This is the fixed body of a cabinet-door cam lock, 200,000 a year. Positions are from the door's outer face, plus forward.

- **Door:** 1.5 to 7 mm thick, cutout 20.1 mm square within a 22.5 mm circle. An M22 x 1.5 nut, 3.5 mm thick, clamps from behind.
- **Plug:** 13.85 mm diameter, widening forward from −9 to 14.0 mm at its shoulder at +0.4. Its capped head is 17 mm across.
- **Wafers:** five, 5.6 mm wide, between +0.1 and −8.3. They spring 1.1 mm out of the plug and must lock it at two angles 90 degrees apart, where they stand upright and level. A passing key pushes them out on the opposite side too.
- **Snap ring on the plug:** 15 mm outside, front at −14.7. It must stop the plug coming forward.
- **Cam:** face at −18.3, needing 0.3 mm of end play. Its 4 mm lug, 1.8 mm high and 9 mm off axis, needs stops 90 degrees apart, at the top and, seen from the front, at the right.

Loads are 150 N rearward on the cam, 40 mm off axis, and 2 Nm on the stops. The plug's shoulder passes on the 150 N, and shoulder and bore together its 6 Nm of tilt. The front is handled and visible.

The grooves, stops and thread all have to come out of one body, so I die cast it in zinc and chrome plate it. Two slides parted along the top and bottom flats form the thread. Its crests are 21.8 mm and its flats 19.9 mm, which pass the cutout but can't turn in it. The 28 mm head laps the 22.5 mm circle by 2.75 mm.

The bore is 14 mm at −9 and widens from there toward both ends with its draft. Four grooves, 6.3 mm wide and open to the front, take the wafers at both angles and on both sides. They reach 8.5 mm from the axis, which leaves 1.45 mm under the flats, and end at −9, behind the last wafer.

At −14.3 the bore steps out to 16 mm, so the snap ring stops the plug after 0.4 mm. The rear rim ends at −18 for the end play. A sector 2.3 mm deep is cut into it, and its round ends cradle the lug.

The part in FreeCAD (millimetres):

```python
"""Housing."""

import math

import FreeCAD as App
import Part
from FreeCAD import Vector

DRAFT = 0.5  # on the slender cores, twice this elsewhere, but none on the shallow sector
HEAD_D, HEAD_H, HEAD_RIM, HEAD_FACE_D, HEAD_EDGE = 28, 5, 1.5, 22, 0.4
BODY_L, TAIL_D = 18, 19
THREAD_D, THREAD_PITCH, FLATS = 22, 1.5, 19.9  # M22 x 1.5, cast, with four flats for the cutout 20.1 square by 22.5
CREST_D, ROOT_D, ROOT_W = 21.8, 20.1, 0.3  # class 6g once plated
THREAD_L, THREAD_RUNOUT = 13.5, 1.5
RECESS_D, RECESS_MOUTH = 17.5, 0.4
RECESS_Z, BORE_D, BORE_END, REAR_BORE_D = 0.4, 14, -14.3, 16
GROOVE_W, GROOVE_R, GROOVE_END = 6.3, 8.5, -9  # four locking grooves
GROOVE_EDGE = 0.3
SECTOR_DEPTH, TURN = 2.3, 90  # cut-away in the rear rim for the cam's lug
PLAY = 0.2  # of the cam's lug across the sector
LUG_D = 4
LUG_Y = 9
LEAN = math.tan(math.radians(DRAFT))
FRONT_BORE_R = BORE_D / 2 + LEAN * (RECESS_Z - GROOVE_END)
ORIGIN, Z_AXIS = Vector(0, 0, 0), Vector(0, 0, 1)


def polygon(points):
    """Closed wire through (x, z) points in the XZ plane."""
    return Part.makePolygon([Vector(x, 0, z) for x, z in points + points[:1]])


def turned(points):
    """Solid of revolution about Z from (radius, z) points."""
    return Part.Face(polygon(points)).revolve(ORIGIN, Z_AXIS, 360)


def thread_groove():
    """One turn of the cast thread, rising from z = 0; it starts and ends over the top flat."""
    mouth = ROOT_W / 2 + (THREAD_D - ROOT_D) / 2 * math.tan(math.radians(30))
    helix = Part.makeHelix(THREAD_PITCH, THREAD_PITCH, CREST_D / 2)
    profile = polygon([(THREAD_D / 2, -mouth), (THREAD_D / 2, mouth), (ROOT_D / 2, ROOT_W / 2), (ROOT_D / 2, -ROOT_W / 2)])
    return Part.Wire(helix).makePipeShell([profile], True, True).rotated(ORIGIN, Z_AXIS, 90)


def housing_body():
    """The housing's outside."""
    crest, tail_r = CREST_D / 2, TAIL_D / 2
    body = turned([  # shank
        (0, 0), (0, -BODY_L), (tail_r - 2 * LEAN * (BODY_L - THREAD_L), -BODY_L), (tail_r, -THREAD_L),
        (crest, crest - tail_r - THREAD_L), (crest, 0),
    ])
    # flats; the two on the parting line are roofed for draft
    a, b = FLATS / 2, FLATS / 2 * (1 - 2 * LEAN)
    outline = [(0, a), (-a, b), (-a, -b), (0, -a), (a, -b), (a, b), (0, a)]
    flats = Part.Face(Part.makePolygon([Vector(x, y, 0) for x, y in outline])).extrude(Vector(0, 0, -BODY_L))
    body = body.common(flats)
    groove = thread_groove()
    for turn in range(round(THREAD_L / THREAD_PITCH)):
        body = body.cut(groove.translated(Vector(0, 0, -THREAD_RUNOUT / 2 - (turn + 1) * THREAD_PITCH)))
    head = turned([  # head
        (0, 0), (HEAD_D / 2, 0), (HEAD_D / 2 - 2 * LEAN * HEAD_RIM, HEAD_RIM), (HEAD_FACE_D / 2, HEAD_H),
        (0, HEAD_H),
    ])
    edges = [e for e in head.Edges if isinstance(e.Curve, Part.Circle) and e.Curve.Center.z > HEAD_RIM / 2]
    return body.fuse(head.makeFillet(HEAD_EDGE, edges))


def groove_section(inset, z):
    """Outline of two opposite locking grooves at height z, drawn in by the inset."""
    r, edge = GROOVE_R - inset, GROOVE_EDGE - inset
    # the centres of the rounded corners stay put
    x = GROOVE_W / 2 - GROOVE_EDGE
    angle = math.acos(x / (GROOVE_R - GROOVE_EDGE))
    y = (GROOVE_R - GROOVE_EDGE) * math.sin(angle)
    side = x + edge
    mid_x, mid_y = x + edge * math.cos(angle / 2), y + edge * math.sin(angle / 2)
    end_x, end_y = r * math.cos(angle), r * math.sin(angle)
    half = [(side, -y), (side, y), (mid_x, mid_y), (end_x, end_y),
            (0, r), (-end_x, end_y), (-mid_x, mid_y), (-side, y)]
    edges = []
    for sign in (1, -1):
        p = [Vector(sign * px, sign * py, z) for px, py in half]
        edges += [
            Part.LineSegment(p[0], p[1]).toShape(),
            Part.Arc(p[1], p[2], p[3]).toShape(),
            Part.Arc(p[3], p[4], p[5]).toShape(),
            Part.Arc(p[5], p[6], p[7]).toShape(),
        ]
    return Part.Wire(edges)


def housing_front_core():
    """Counterbore, bore and locking grooves."""
    mouth_r = RECESS_D / 2 + 2 * LEAN * (HEAD_H - RECESS_Z)
    core = turned([
        (0, HEAD_H), (0, GROOVE_END), (BORE_D / 2, GROOVE_END), (FRONT_BORE_R, RECESS_Z), (RECESS_D / 2, RECESS_Z),
        (mouth_r, HEAD_H - RECESS_MOUTH), (mouth_r + RECESS_MOUTH, HEAD_H),
    ])
    top = groove_section(0, RECESS_Z)
    bottom = groove_section(LEAN * (RECESS_Z - GROOVE_END), GROOVE_END)
    grooves = Part.makeLoft([top, bottom], True, True)
    for angle in (0, TURN):
        core = core.fuse(grooves.rotated(ORIGIN, Z_AXIS, angle))
    return core


def housing_rear_core():
    """Rear bearing, the snap ring's counterbore and the sector, whose round ends cradle the cam's lug."""
    core = turned([
        (0, GROOVE_END), (0, -BODY_L), (REAR_BORE_D / 2 + 2 * LEAN * (BODY_L + BORE_END), -BODY_L),
        (REAR_BORE_D / 2, BORE_END), (BORE_D / 2 + LEAN * (GROOVE_END - BORE_END), BORE_END),
        (BORE_D / 2, GROOVE_END),
    ])

    def polar(r, angle):
        return Vector(r * math.cos(math.radians(angle)), r * math.sin(math.radians(angle)), 0)

    short = math.degrees(PLAY / 2 / LUG_Y)
    start, end = 90 - TURN + short, 90 - short
    middle = (start + end) / 2
    end_r = (LUG_D + PLAY) / 2
    inner, outer = LUG_Y - end_r, LUG_Y + end_r
    arcs = [
        Part.Arc(polar(outer, start), polar(outer, middle), polar(outer, end)),
        Part.Arc(polar(outer, end), polar(LUG_Y, end) + polar(end_r, end + 90), polar(inner, end)),
        Part.Arc(polar(inner, end), polar(inner, middle), polar(inner, start)),
        Part.Arc(polar(inner, start), polar(LUG_Y, start) + polar(end_r, start - 90), polar(outer, start)),
    ]
    sector = Part.Face(Part.Wire([arc.toShape() for arc in arcs])).extrude(Vector(0, 0, SECTOR_DEPTH))
    return core.fuse(sector.translated(Vector(0, 0, -BODY_L)))


result = housing_body().cut(housing_front_core()).cut(housing_rear_core())
Part.show(result)
```
